Two of these drive the rubber belts of a crawler in mud and grit, 120 a year, each with up to 234 N m. At the sprocket the belt's inner face lies at 109.5 mm radius and the belt is 12 mm thick; 13 pitches make a full turn, each with a slot 30 mm long and 11 mm wide, and between the slots half-round steel bars of 11.5 mm radius, centred at 115.5 mm, face inward. The hub has a 48 mm spigot and an 88 mm flange with six M8 threads on a 70 mm circle, and a ring of 204 mm outside and 186 mm inside diameter is welded to each face.

Wear decides the material. Steel bars roll in and out of the tooth gaps with grit between them, so I take 450 HB plate. It comes already hard and can be cut by laser, with no hardening to distort the teeth.

At 8 mm thick, the disc has 1.5 mm of air on each side in the slot. The gaps are arcs of 22 mm radius whose floors lie at 104 mm, just where the bars reach, so a bar settles in the middle and rolls out freely. The teeth are about 26 mm wide at the belt's inner face, in a 30 mm slot, and end at 124 mm radius.

If one tooth takes the whole pull, 234 / 0.1155 = 2.0 kN, its root sees about 15 MPa, so there is plenty to wear away.

Six windows lighten the disc and leave spokes about 33 mm wide. The centre hole is 48.2 mm, and six 8.5 mm holes take the screws.

The part in CadQuery (millimetres):

```python
"""Sprocket."""

import math
import cadquery as cq

SPROCKET_T = 8
TEETH = 13
TOOTH_TIP, TOOTH_GAP = (118, 6), (126, 22)  # distance from the axis and radius of each arc
SPROCKET_HUB_D = 48
SPROCKET_PCD = 70
SPROCKET_WINDOW = [(58, 0, 12), (74, -11, 11), (74, 11, 11)]


def polar(centre, r, degrees):
    return centre[0] + r * math.cos(math.radians(degrees)), centre[1] + r * math.sin(math.radians(degrees))


def normals(circles):
    """Outward direction, in degrees, of the tangent from each circle to the next."""
    return [
        math.degrees(math.atan2(b[1] - a[1], b[0] - a[0]) - math.acos((a[2] - b[2]) / math.dist(a[:2], b[:2])))
        for a, b in zip(circles, circles[1:] + circles[:1])
    ]


def wrap(circles):
    """The outline of a band laid anticlockwise round circles (x, y, r); a negative r is an inside corner."""
    out = normals(circles)
    x, y, r = circles[0]
    band = cq.Workplane("XY").moveTo(*polar((x, y), r, out[-1]))
    for k, (x, y, r) in enumerate(circles):
        sweep = (out[k] - out[k - 1]) % 360 - 360 * (r < 0)
        band = band.threePointArc(*[polar((x, y), r, out[k - 1] + f * sweep) for f in (0.5, 1)])
        after = circles[(k + 1) % len(circles)]
        band = band.lineTo(*polar(after, after[2], out[k]))
    return band.close()


step = 360 / TEETH
outline = [c for k in range(TEETH) for c in ((*polar((0, 0), TOOTH_TIP[0], k * step), TOOTH_TIP[1]), (*polar((0, 0), TOOTH_GAP[0], (k + 0.5) * step), -TOOTH_GAP[1]))]
sprocket = (
    wrap(outline)
    .pushPoints([(0, 0)])
    .circle((SPROCKET_HUB_D + 0.2) / 2)
    .polarArray(SPROCKET_PCD / 2, 0, 360, 6)
    .circle(8.5 / 2)
    .extrude(SPROCKET_T / 2, both=True)
)
window = wrap(SPROCKET_WINDOW).extrude(SPROCKET_T, both=True)
for k in range(6):
    sprocket = sprocket.cut(window.rotate((0, 0, 0), (0, 0, 1), 30 + 60 * k))

result = sprocket
```
